- Backs the thin tread of a hollow rubber tyre so that it does not fold in under load.
- Wheel load: 8.2 N, rolling, with small knocks.
- Datum: middle plane of the wheel.
- Tyre inside: 56.5 mm radius, round over 21 degrees to each side of the middle, then falling to the sidewalls, whose inner faces stand at z = ±26.9 at 43 mm radius. The sidewalls must stay free to flex.
- Rim: barrel of 27 mm radius, with ribs of 28.5 mm radius from z = ±19 outward. Toward the wheel's outer face the barrel has a groove 2 mm deep, from z = 12 to 17.5. A 2 mm vent through the barrel at z = 0 lets the tyre breathe, and must not be stopped up.
- It goes in through the tyre's 54 mm opening before the rim.
- Shut in for the wheel's life; 8,000 a year.

It has to squeeze through a 54 mm opening and spring back to 113 mm across, so this is a soft foam ring, foamed to shape in a mould.

The outside follows the tyre's own 56.5 mm radius over the same 21 degrees, so the tread is backed across its crown. The ring is 46 mm wide, which leaves 2.6 to 3.9 mm to each sidewall where it is widest, and the rubber there can still bulge.

Toward the rim it narrows to 35 mm, to sit between ribs 38 mm apart. It rests on the barrel at 27 mm radius, over all its width but the 5.5 mm that span the groove, so the load passes straight from tread to rim. The bore also lies over the vent, and the air beside the ring has to reach it through the foam, so the foam must have open cells and no closed skin on the bore or the flanks; otherwise it would stop up the tyre's only way to breathe.

The mould parts on the middle plane. The bore therefore opens by 1 degree to each side, and the flanks slope away from the widest part, so both halves draw off cleanly.

CAD program (FreeCAD, mm):

```python
"""Foam insert."""

import math
import FreeCAD as App
import Part
from FreeCAD import Vector

SEAT_R = 27
DRAFT = 1
TYRE_WALL = 1.8
CASE_R = 58.3
CASE_ARC = 21
LINING = CASE_R - TYRE_WALL, CASE_ARC, (43, 26.9)  # radius, arc and end of the inside
SIDEWALL = [(33.5, 26.8), (42, 28.6)]
FOAM_W, FOAM_BORE_W = 46, 35


def lean(height, angle=DRAFT):
    return height * math.tan(math.radians(angle))


def polar(radius, angle):
    return radius * math.cos(math.radians(angle)), radius * math.sin(math.radians(angle))


def mirrored(points):
    return [(r, -z) for r, z in reversed(points)]


top, arc, _ = LINING
flank = [(SEAT_R + lean(FOAM_BORE_W / 2), FOAM_BORE_W / 2), (SIDEWALL[0][0] + 3, FOAM_W / 2), (top - 9, FOAM_W / 2), polar(top, arc)]
points = [Vector(r, 0, z) for r, z in mirrored(flank) + [(SEAT_R, 0)] + flank]
tread = Part.Arc(points[-1], Vector(top, 0, 0), points[0]).toShape()
profile = Part.Face(Part.Wire(Part.makePolygon(points).Edges + [tread]))
foam = profile.revolve(Vector(0, 0, 0), Vector(0, 0, 1), 360)

result = foam
Part.show(result)
```
